This plate carries the three cable sockets of three robot axes, on top of the robot between two motors. We need 120 a year. Measure from the robot's axis, with y outward along the plate's centre line.

- The hub offers two M5 threads at x ±18, y 90, on a flat ledge that ends at y 98.
- The column above fills everything within radius 80.
- A plastic cover rests on the plate from y 168 outward, and needs two M5 threads at x ±18, y 180.
- Socket bodies are 38 × 12, 30 × 7 and 23 × 8 mm. Each has a 1 mm rim and latches that grip 3.3 mm.
- Sockets and plugs hang 22 mm below the sockets' rims. The free width there shrinks from 97 mm at y 110 to 51 mm at y 150.

Allow 50 N of hand force on any socket. The air is dry.

The latches grip 3.3 mm, so a 3 mm sheet leaves 0.3 mm for its tolerance and a powder coat. I laser-cut it from 6061-T6; it needs no bend.

The space below narrows outward, and that sets the layout. The 30 mm socket lies crosswise at y 108.5, where there is most width and the hub's ledge is cleared. The other two stand lengthwise side by side, centred at y 136 and y 134. All three end short of the cover. The cut-outs are 0.3 mm larger than the bodies, which the 1 mm rims still cover.

The plate is 64 mm wide and runs from y 83, 3 mm clear of the column, to y 188. Two 5.5 mm holes take the hub's screws. Two 6.4 mm holes take clinch nuts for the cover, since 3 mm of aluminium gives an M5 thread little depth.

The weakest section is beside the crosswise cut-out, 33.7 mm wide. With 50 N at y 156 and the outer end unsupported, its inner edge sees 50 × 51.2/50.6 = 51 MPa.

CAD program (build123d, mm):

```python
"""Socket plate."""

from build123d import *

CLEAR = {3: 3.4, 4: 4.5, 5: 5.5, 6: 6.6, 8: 9}
CLINCH_NECK = 6.4
PLATE_W, PLATE_FROM, PLATE_TO, PLATE_CORNER, PLATE_T = 64, 83, 188, 2, 3
PLATE_PITCH, PLATE_INNER, PLATE_OUTER = 36, 90, 180
PLATE_SCREWS = [(s * PLATE_PITCH / 2, PLATE_INNER) for s in (1, -1)]
COVER_SCREWS = [(s * PLATE_PITCH / 2, PLATE_OUTER) for s in (1, -1)]
SOCKETS = {"power": (40, 14, (16, 136), 90), "encoder": (32, 9, (0, 108.5), 0), "brake": (25, 10, (-17, 134), 90)}  # length, width, place, turn
SOCKET_RIM = 1
SOCKET_PLAY = 0.3
DOWN = (Align.CENTER, Align.CENTER, Align.MAX)
CUT = Mode.SUBTRACT


def top(z):
    """A face at that height that looks up; holes go down from it."""
    return Plane.XY.offset(z)


def spots(face, points):
    return Locations(*[face.location * Pos(x, -y if face.z_dir.Z < -0.5 else y) for x, y in points])


def holes(face, points, d, depth, lead=0):
    with spots(face, points):
        Cylinder(d / 2, depth, align=DOWN, mode=CUT)
        if lead:
            Cone(d / 2, d / 2 + lead, lead, align=DOWN, mode=CUT)


def make_blank_plate():
    with BuildPart() as plate:
        with BuildSketch():
            with Locations((0, (PLATE_FROM + PLATE_TO) / 2)):
                RectangleRounded(PLATE_W, PLATE_TO - PLATE_FROM, PLATE_CORNER)
        extrude(amount=PLATE_T)
        holes(top(PLATE_T), PLATE_SCREWS, CLEAR[5], PLATE_T)
        holes(top(PLATE_T), COVER_SCREWS, CLINCH_NECK, PLATE_T)
    return plate.part


with BuildPart() as plate:
    add(make_blank_plate())
    with BuildSketch():
        for length, width, place, turn in SOCKETS.values():
            with Locations(place):
                Rectangle(length - 2 * SOCKET_RIM + SOCKET_PLAY, width - 2 * SOCKET_RIM + SOCKET_PLAY, rotation=turn)
    extrude(amount=PLATE_T, mode=CUT)

result = plate.part
```
